This plate closes the leg drive of a toy spider from above and carries its circuit board. 100,000 a year. Sizes in mm; x across, y rearward, z above the floor.

- Lies on the belly at z 35, inside a head shell 70 wide, between y −39.8 and 31.9.
- Guides eight upright lever pins of 4.2, which end at z 38.5 and swing up to 23 degrees: (±20.7, −20.7), (±26.6, −5.9), (±27.8, 7.5), (±24, 23.5). All enter at once. Across each pin its lever has a shoulder, 6.6 long and 2.4 wide, which reaches up to z 34.7 and must not lift. A forced leg puts 82 N sideways on a pin at (±27.8, 7.5).
- Steadies two guide pins of 2.6, which end at z 34, at (0, −8) and (0, 24). Sliding bars round them reach up to z 31.25 and must not lift.
- Passes 2.3 screws at (±30, 0.8), (±26, 15.5) and (±16, −26); the parts above sit at z 36.6.
- Holds the board (x ±22, y −13 to 27) with its underside at z 42, screwed at (−18.5, −9.5) and (18.8, 23.5).
- A tank fills x ±12 from y −16 forward.

One ABS moulding does the trapping, guiding and carrying, so a single part closes the drive. The plate is 1.6 mm thick, which fills the space from 35 to 36.6. That is short for a bearing, so a 7 mm boss round each lever pin makes the hole 2.8 mm deep. Without its lead-in about 2 mm bears: 82 / (4.2 × 2) = 10 MPa, which ABS takes.

The holes are 4.35 mm, and open by 0.7 mm all round at the bottom, because eight pins must find them together. That makes the mouth 5.75 mm wide, so the 6.6 mm shoulder of each lever is still held down by 0.4 mm of plate at each end, with 0.3 mm of play; a wider mouth would let it go. Two 5.6 mm tubes reach down to 31.5 mm. They steady the guide pins and leave the bars 0.25 mm to slide under.

The board stands on two screw bosses and three plain posts, all 5.4 mm high, so that it is also backed between its screws. The notch for the tank is 25 mm wide and open to the front. All holes run straight up, so the mould needs no slides.

CAD program (OpenSCAD, mm):

```openscad
// Top plate.

$fn = 96;
eps = 0.01;

RIM = 35;  // head and abdomen stand on the belly at this height
WAIST = 32;  // y where head and abdomen meet
WALL = 1.6;
SKULL = [36.5, 6, 44, 37.5, 2];  // half width, middle, front, back, fullness
MASK = [36.8, 0, 41.3, 41.3, 2.4];
INSET = 2.1;
MASK_BACK = -8;
LEG_ROOTS = [[20.7, -20.7], [26.6, -5.9], [27.8, 7.5], [24, 23.5]];  // pivot x, y on the left side
PILOT = 1.8;
CLEAR = 2.7;
BOSS = 4.6;
HEAD_SCREWS = [[30, 0.8], [-30, 0.8]];
PLATE_SCREWS = [[26, 15.5], [-26, 15.5]];
TANK_SCREWS = [[16, -26], [-16, -26]];
PLATE_TOP = RIM + WALL;
BOARD_Z = 42;
BOARD_SCREWS = [[-18.5, -9.5], [18.8, 23.5]];
BOARD_POSTS = [[20, -11], [-16, 25.7], [0, 7]];
BAR_Z = 28.75;  // the crank's axis lies between the two bars
BAR_T = 2.4;
BAR_GAP = 0.2;
PIVOT_D = 4.2;
PIVOT_BOSS = 7;
PIVOT_TOP = 37.8;
PIN_PLAY = 0.15;
LEAD_IN = 0.7;
GUIDES = [[0, -8], [0, 24]];
GUIDE_D = 2.6;
TANK = [-12, 12, -28.3, -16];

pivots = [for (side = [1, -1], root = LEG_ROOTS) [side * root.x, root.y]];
bar_top = BAR_Z + BAR_GAP / 2 + BAR_T + 0.25;
seam = MASK_BACK - 2.3;  // y where the mask's outline gives way to the skull's

function bent(v, full) = sign(v) * pow(abs(v), 2 / full);

// A smooth closed cubic spline through evenly timed points.
function closed_spline(points, steps = 16) =
    let (
        n = len(points),
        chords = [for (i = [0:n - 1]) points[(i + 1) % n] - points[(i + n - 1) % n]],
        tangents = [for (i = [0:n - 1])
            sqrt(3) / 2 * [for (j = [0:n - 1]) pow(sqrt(3) - 2, min(abs(i - j), n - abs(i - j)))] * chords]
    )
    [for (i = [0:n - 1], k = [0:steps - 1])
        let (t = k / steps, u = 1 - t, next = (i + 1) % n)
        u * u * (1 + 2 * t) * points[i] + t * u * u * tangents[i]
        + t * t * (3 - 2 * t) * points[next] - t * t * u * tangents[next]];

// A closed plan outline: an ellipse when full is 2, squarer above.
module egg(half, middle, front, back, full) {
    polygon(closed_spline([for (k = [0:15])
        let (c = cos(22.5 * k), s = sin(22.5 * k))
        [half * bent(c, full), middle + (s > 0 ? back : front) * bent(s, full)]]));
}

module level(form) {
    egg(form[0] - INSET, form[1], form[2] - INSET, form[3] - INSET, form[4]);
}

module rectangle(x0, x1, y0, y1) {
    translate([x0, y0]) square([x1 - x0, y1 - y0]);
}

// A round boss or core pin that stands on z0, rooted eps behind it, and narrows toward z1.
module post(at, d, z0, z1, draft = 0.6, d1 = undef) {
    h = abs(z1 - z0);
    tip = is_undef(d1) ? d - 2 * h * tan(draft) : d1;
    translate([at.x, at.y, z0])
        rotate([z1 < z0 ? 180 : 0, 0, 0])
            translate([0, 0, -eps])
                cylinder(h = h + eps, d1 = d + (d - tip) * eps / h, d2 = tip);
}

// The core hole for a tapping screw that enters at z; depth is signed.
module pilot(at, z, depth) {
    post(at, PILOT + 0.04, z, z + depth, d1 = PILOT - 0.04 - abs(depth) * 0.012);
}

// A shaft's hole with a lead-in at both ends.
module bore(d, z0, z1, at = [0, 0], leads = [0.3, 0.3]) {
    r = d / 2;
    translate([at.x, at.y, 0])
        rotate_extrude()
            polygon([
                [0, z0 - eps], [r + leads[0], z0 - eps], [r + leads[0], z0],
                [r, z0 + leads[0]], [r, z1 - leads[1]],
                [r + leads[1], z1], [r + leads[1], z1 + eps], [0, z1 + eps]
            ]);
}

module plate() {
    translate([0, 0, RIM])
        linear_extrude(WALL)
            difference() {
                union() {
                    intersection() {
                        level(MASK);
                        rectangle(-50, 50, -50, seam);
                    }
                    intersection() {
                        level(SKULL);
                        rectangle(-50, 50, seam, WAIST - 1.5);
                    }
                }
                rectangle(TANK[0] - 0.5, TANK[1] + 0.5, -50, TANK[3] + 0.5);
            }
}

// traps the levers and bars, closes the head from below and carries the board
difference() {
    union() {
        plate();
        for (at = pivots) post(at, PIVOT_BOSS, PLATE_TOP, PIVOT_TOP);
        for (at = GUIDES) post(at, 5.6, RIM, bar_top);
        for (at = BOARD_SCREWS) post(at, BOSS + 0.1, PLATE_TOP, BOARD_Z);
        for (at = BOARD_POSTS) post(at, 2.6, PLATE_TOP, BOARD_Z);
    }
    for (at = pivots) bore(PIVOT_D + PIN_PLAY, RIM, PIVOT_TOP, at, [LEAD_IN, 0.1]);
    for (at = GUIDES) {
        post(at, GUIDE_D + 0.3, bar_top, RIM);
        post(at, GUIDE_D + 1.5, bar_top, bar_top + 0.7, d1 = GUIDE_D);
    }
    for (at = concat(HEAD_SCREWS, PLATE_SCREWS, TANK_SCREWS)) post(at, CLEAR, RIM - 1, PLATE_TOP + 1, 0);
    for (at = BOARD_SCREWS) pilot(at, BOARD_Z, -7.5);
}
```
